This is the upright of a short mast that holds a 600 W wind turbine over a flat roof. Heights are from the foundation.

- Foot plate: from 32 to 47 mm, bore 76.5 mm. Top flange: from 986 to 1,000 mm, same bore. Both are steel and permanently joined, inside and out.
- The generator's spigot enters the top flange by 2 mm.
- Four gussets at 0, 90, 180 and 270° brace the mast up to 157 mm.
- A steel boss, 40 mm across, passes through the wall at 185 mm and 225°, and carries a switch box.
- An earthing boss with a 9.6 mm pilot sits at 200 mm and 45°.
- A coiled cable needs 61 mm of free width inside.
- Worst gust: 1.6 kN from any side, at 1,830 mm.
- Rain, -20 to 40 °C; 1,500 a year.

The gust bends the mast most just above the gussets: 1.6 kN × 1.67 m = 2.7 kN m. A stock tube of 76.1 × 5 mm has a section modulus of 18.6 cm³, so it sees 144 MPa nominal. I expect about 215 MPa locally, still to be tested, which S355 bears. The 66.1 mm bore leaves the cable its room.

The tube is 956 mm long, from 38 to 994 mm. Each end stops 6 mm short of the outer face of plate or flange. That leaves a step for the inner weld, and at the top the weld stays below the generator's spigot. Stock tube may be 1% over size, so up to 76.9 mm across, and then it is 0.4 mm too big for the 76.5 mm bores of plate and flange. So I ask the designers of those two pieces to open both bores to 77 mm, with a plus tolerance only. A tube 1% under size, if centred, then has a gap of 0.8 mm all round, which the welds bridge.

The two openings, 40.4 and 10 mm, each go through one wall only and give the bosses 0.4 mm of play for welding. The larger starts 7.8 mm above the gussets, which leaves room for its weld. The tube is sawn, opened for the bosses, and powder coated after welding.

The model, in build123d:

```python
"""Mast tube, drawn upward from its lower end, which is 38 mm above the foundation."""

import math
from build123d import *

UP = (Align.CENTER, Align.CENTER, Align.MIN)
MAST_H = 1000  # to the flange joint
MAST_D = 76.1
MAST_WALL = 5
MAST_PLAY = 0.4  # in the holes that take the bosses for welding
MAST_SHORT = 6  # each tube end stops short of the face, for the inner weld
MOUNT_FITTED = 27
MOUNT_WASHER_T = 5
FOOT_Z = MOUNT_WASHER_T + MOUNT_FITTED
MAST_Z = FOOT_Z + MAST_SHORT
MAST_L = MAST_H - MAST_SHORT - MAST_Z
SOCKET_Z, SOCKET_ANGLE = 185, -135  # above the gussets, which leaves room for its weld
SOCKET_BOSS_D = 40
EARTH_Z, EARTH_ANGLE = 200, 45
EARTH_PILOT_D = 10


def polar(r, angle, z=0):
    return Vector(r * math.cos(math.radians(angle)), r * math.sin(math.radians(angle)), z)


def radial(r, angle, z):
    """A place whose Z points away from the turbine's axis, with Y upward."""
    return Plane(polar(r, angle, z), x_dir=polar(1, angle + 90), z_dir=polar(1, angle)).location


def ring(bore, d, height):
    with BuildPart() as part:
        with BuildSketch():
            Circle(d / 2)
            Circle(bore / 2, mode=Mode.SUBTRACT)
        extrude(amount=height)
    return part.part


with BuildPart() as part:
    add(ring(MAST_D - 2 * MAST_WALL, MAST_D, MAST_L))
    with Locations(radial(0, SOCKET_ANGLE, SOCKET_Z - MAST_Z)):
        Cylinder((SOCKET_BOSS_D + MAST_PLAY) / 2, MAST_D, align=UP, mode=Mode.SUBTRACT)
    with Locations(radial(0, EARTH_ANGLE, EARTH_Z - MAST_Z)):
        Cylinder(EARTH_PILOT_D / 2, MAST_D, align=UP, mode=Mode.SUBTRACT)

result = part.part
```
